- Underside of a dancing toy's right foot; at times it carries the whole toy, 3 N.
- Datum: the toy's middle on the floor; x to the toy's right, y rearward, mm.
- The leg ends at height 9: section 9 (x) by 9.2 (y), centre (21, 9.6), with a screw hole in its end at (21, 11). It must sit firmly; a child may pull with 70 N.
- The leg leans up to 9 degrees in the gearbox, and the toy rocks up to 7 degrees. The two don't peak together; at most they tip the foot 14 degrees from the floor, inner edge down.
- Shoe above: rim at height 5, wall 1.5, x 7 to 47.5, y -38 to 28; its boss, 4.7 across, ends at height 15 at (27, -12).
- The leg and the boss each take a 2.3 x 8 tapping screw, its head 4.4 across.
- A rubber disc, 7.4 across and 2 thick, must grip the floor at (27, -31). Everything else should slide.
- The toy must not fall backward when it stops on a 5 degree slope.
- Smooth floors; 100,000 a year.

The foot should grip at one point and slide elsewhere, so the sole stands on the rubber disc and two hard domes of 4 mm radius. One is beside the disc at (17, -30), the other far back at (25, 23) against falling backward. When the foot stands level, all three touch.

The underside lies 1.2 mm up at the outer toe and rises 1.8 degrees inward and 1.5 degrees rearward. At 14 degrees of tip the inner toe edge, 8 mm beyond the dome, drops 1.9 mm. It starts about 2.2 mm up, so it stays clear by 0.3 mm.

It is an ABS moulding: a tray with a 1.8 mm floor and a lip that enters the shoe. The leg stands 7 mm deep in a socket with 0.12 mm of play and is screwed from below through a 1.5 mm floor. The socket takes the tipping, the screw the pull.

A hollow post reaches the shoe's boss, with its screw head sunk inside. The heel dome is cored from above to avoid a thick lump.

The part in CadQuery (millimetres):

```python
"""Right sole. Here x runs to the toy's left, so this foot lies at negative x."""

from math import radians, tan
import cadquery as cq

WALL, THIN = 1.8, 1.5  # shells; inner walls and small pieces
PIN_DRAFT = 0.6
PLAY = 0.25
CLEAR_D = 2.6
WELL_D = 4.9
SHOE_OUTLINE = [(24, -38), (36, -34.5), (44.5, -24.5), (47.5, -10), (46, 5), (41.5, 19), (33, 27), (22, 28), (12.5, 23.5), (8, 13), (7, 0), (7, -14), (8.6, -27.5), (14.5, -35.8)]
SOLE_TOP = 5
SHOE_SCREW, SHOE_SEAT, ANKLE_Z = (27, -12), 15, 9
PAD_AT, PAD_D, PAD_T, STUDS, STUD_R = (27, -31), 7.4, 2, [(17, -30), (25, 23)], 4
SOLE_LOW, SOLE_RISE = (40, -30, 1.2), (1.8, 1.5)  # a point of the underside; degrees inward and rearward
MODULE = 0.5
CRANK_TEETH = 36
THROW = 3
LEG_W = 9
LEG_FRONT = 7.8
LEG_BACK = 14.2
SHIN_FRONT = 5


def centres(teeth, other):
    return MODULE * (teeth + other) / 2


CRANK_X = centres(CRANK_TEETH, CRANK_TEETH)
LEG_X, LEG_Y = CRANK_X + THROW, (LEG_FRONT + LEG_BACK) / 2


def slope(angle):
    return tan(radians(angle))


def bore(points, height, d):
    """Plain upright cylinders from the floor."""
    return cq.Workplane("XY").pushPoints(points).circle(d / 2).extrude(height)


def cone(x, y, z0, z1, d0, d1):
    return cq.Workplane(obj=cq.Solid.makeCone(d0 / 2, d1 / 2, z1 - z0, cq.Vector(x, y, z0)))


def post(x, y, tip, d):
    """A drafted post from the floor, d across at its tip."""
    return cone(x, y, 0, tip, d + 2 * tip * slope(PIN_DRAFT), d)


def shin(grow, root, tip, draft):
    """The left leg's section, drawn up from root to tip and narrowing by the draft."""
    outline = (
        cq.Sketch()
        .rect(LEG_W + 2 * grow, LEG_BACK - SHIN_FRONT + 2 * grow)
        .vertices()
        .fillet(grow)
    )
    return (
        cq.Workplane("XY", origin=(LEG_X, (SHIN_FRONT + LEG_BACK) / 2, root))
        .placeSketch(outline)
        .extrude(tip - root, taper=draft)
    )


def shoe_outline(z, inset=0):
    """The left shoe's outline at a height, set in from there."""
    points = [cq.Vector(px, py, z) for px, py in SHOE_OUTLINE]
    along = [(after - before).normalized() for before, after in zip(points[-1:] + points, points[1:] + points[:1])]
    points = [p + cq.Vector(-way.y, way.x, 0) * inset for p, way in zip(points, along)]
    edge = cq.Edge.makeSpline(points, periodic=True, parameters=list(range(len(points) + 1)))
    return cq.Wire.assembleEdges([edge])


def shoe_loft(low, high):
    return cq.Workplane(obj=cq.Solid.makeLoft([low, high], True))


def underside(lift=0):
    """A block that fills the space below the sole's sloping underside."""
    x, y, z = SOLE_LOW
    plane = cq.Plane(origin=(x, y, z + lift), normal=(slope(SOLE_RISE[0]), -slope(SOLE_RISE[1]), 1))
    return cq.Workplane(plane).rect(200, 200).extrude(-50)


def make_left_sole():
    x, y = SHOE_SCREW
    tray = shoe_loft(shoe_outline(0, 0.3), shoe_outline(SOLE_TOP)).cut(underside())
    tray = tray.faces("<Z").edges().chamfer(0.5)
    lip = cq.Solid.extrudeLinear(shoe_outline(SOLE_TOP - 0.5, THIN + PLAY), [], cq.Vector(0, 0, 1.7))
    studs = (
        cq.Workplane("XY", origin=(0, 0, STUD_R))
        .pushPoints(STUDS)
        .sphere(STUD_R)
        .intersect(underside(0.5))
    )
    tray = tray.union(lip).union(studs)

    cavity = shoe_loft(shoe_outline(0, THIN + 1.45), shoe_outline(SOLE_TOP + 2, THIN + 1.3))
    tray = tray.cut(cavity.cut(underside(WALL)))
    tray = tray.cut(cone(*STUDS[1], WALL, SOLE_TOP + 0.2, 2, 4.4))

    # The post under the shoe's boss, and the socket for the leg
    boss = post(x, y, SHOE_SEAT, WELL_D + 2.6).cut(underside(WALL / 2))
    socket = shin(WALL, 0, ANKLE_Z + 7, PIN_DRAFT).cut(underside(WALL / 2))
    tray = tray.union(boss).union(socket)
    tray = tray.cut(shin(0.12, ANKLE_Z, ANKLE_Z + 8, -PIN_DRAFT))
    tray = tray.cut(shin(0.12, 0, ANKLE_Z - THIN, PIN_DRAFT))
    tray = tray.cut(post(x, y, SHOE_SEAT - THIN, WELL_D))
    tray = tray.cut(bore([SHOE_SCREW, (LEG_X, LEG_Y)], SHOE_SEAT + 0.5, CLEAR_D))
    return tray.cut(bore([PAD_AT], PAD_T, PAD_D + PLAY))


result = make_left_sole().mirror("YZ")
```
